The cover keeps dust off the cleaning end of a pen, at the mouth of a guide cap. Measure from the centre of the cap's 8 mm rim, upward.

- Under the cover: a seat 6.2 mm in diameter and 1.3 high, then a 4.4 mm spigot up to 4.4 mm. Its last 1 mm is coned, to 3.4 mm in diameter at the top.
- Hinge: two pivots, 1.0 mm in diameter, on an axis 4.4 mm from the centre at rim level. They stick out from each side of a knuckle 1.2 mm wide, to 1.6 mm from its middle. Beside the knuckle, the cap is cut away to a radius of 1.3 mm round the axis.
- Catch: a bead opposite the hinge, over 30 degrees. It peaks at 3.6 mm radius, 0.7 mm high.
- It is flipped open with a thumb, and must swing past 180 degrees to clear a plug that lands on the seat.
- It goes on without tools or extra pieces.
- 300,000 a year.

A small snap-on lid that flexes at each use suits moulded PP. The cup is 8 mm in diameter, to match the rim, and 6 mm high with 0.7 mm walls. That leaves 0.9 mm above the spigot.

Two open clips, each 0.9 mm wide, straddle the knuckle. Their 1.1 mm bores turn freely on the pivots. The throats are 0.75 mm wide, so they spring over the 1.0 mm pivots and hold. They flare outward to lead the pivots in.

Opposite the hinge, a groove in the wall takes the bead. It spans 40 degrees against the bead's 30, so it still fits with some play at the hinge. The groove is shallow and ramped, and strips off the mould's core without a slide. Outside it, at the rim, a tab stands out 0.5 mm for the thumb. Side pins in the mould form the clips' bores.

The part in CadQuery (millimetres):

```python
"""Cap cover. Its origin is the middle of its rim."""

import cadquery as cq

PLAY = 0.2
DRAFT = 0.5
SNAP = 0.3
RELIEF = 0.3
CAP_D = 8
COVER_H = 6
COVER_WALL = 0.7
TAB = 0.5
TAB_ARC = 40
SEAT_H = 1.3
BEAD = [(3, 0.1), (CAP_D / 2 - COVER_WALL + SNAP, 0.7), (3, SEAT_H)]
HINGE_X = -4.4
PIVOT_D = 1
KNUCKLE_W = 1.2
CLIP_R = 1.25
CLIP_W = 0.9
THROAT = 0.75


def span(u0, u1, v0, v1):
    """Corners of a rectangle between limits."""
    return [(u0, v0), (u1, v0), (u1, v1), (u0, v1)]


r, gap, throat = CAP_D / 2, (KNUCKLE_W + PLAY) / 2, THROAT / 2
cover = cq.Workplane("XY").circle(r).extrude(COVER_H, taper=DRAFT).edges(">Z").fillet(RELIEF)

# thumb tab
tab = (
    cq.Workplane("XZ")
    .polyline([(r - PLAY, 0), (r + TAB, 0), (r + TAB, TAB), (r - PLAY, 4 * TAB)])
    .close()
    .revolve(TAB_ARC, (0, 0, 0), (0, 1, 0))
    .rotate((0, 0, 0), (0, 0, 1), -TAB_ARC / 2)
)

# two open clips, whose flared throats spring over the pivots
clips = cq.Workplane("XZ").center(HINGE_X, 0).circle(CLIP_R).extrude(gap + CLIP_W, both=True)
pivot = (
    cq.Workplane("XZ")
    .center(HINGE_X, 0)
    .circle((PIVOT_D + PLAY / 2) / 2)
    .extrude(r, both=True)
    .polyline([
        (throat, 0),
        (throat, -PIVOT_D / 2),
        (PIVOT_D / 2 + PLAY, -CLIP_R),
        (-PIVOT_D / 2 - PLAY, -CLIP_R),
        (-throat, -PIVOT_D / 2),
        (-throat, 0),
    ])
    .close()
    .extrude(r, both=True)
)
knuckle = (
    cq.Workplane("XZ")
    .polyline(span(-CAP_D, 0, -CLIP_R, CLIP_R))
    .close()
    .extrude(gap, both=True)
)

cavity = cq.Workplane("XY").circle(r - COVER_WALL).extrude(COVER_H - COVER_WALL, taper=DRAFT)

# groove for the catch
groove = (
    cq.Workplane("XZ")
    .polyline(BEAD)
    .close()
    .revolve(TAB_ARC, (0, 0, 0), (0, 1, 0))
    .rotate((0, 0, 0), (0, 0, 1), -TAB_ARC / 2)
)

result = cover.union(tab).union(clips).cut(pivot).cut(knuckle).cut(cavity).cut(groove)
```
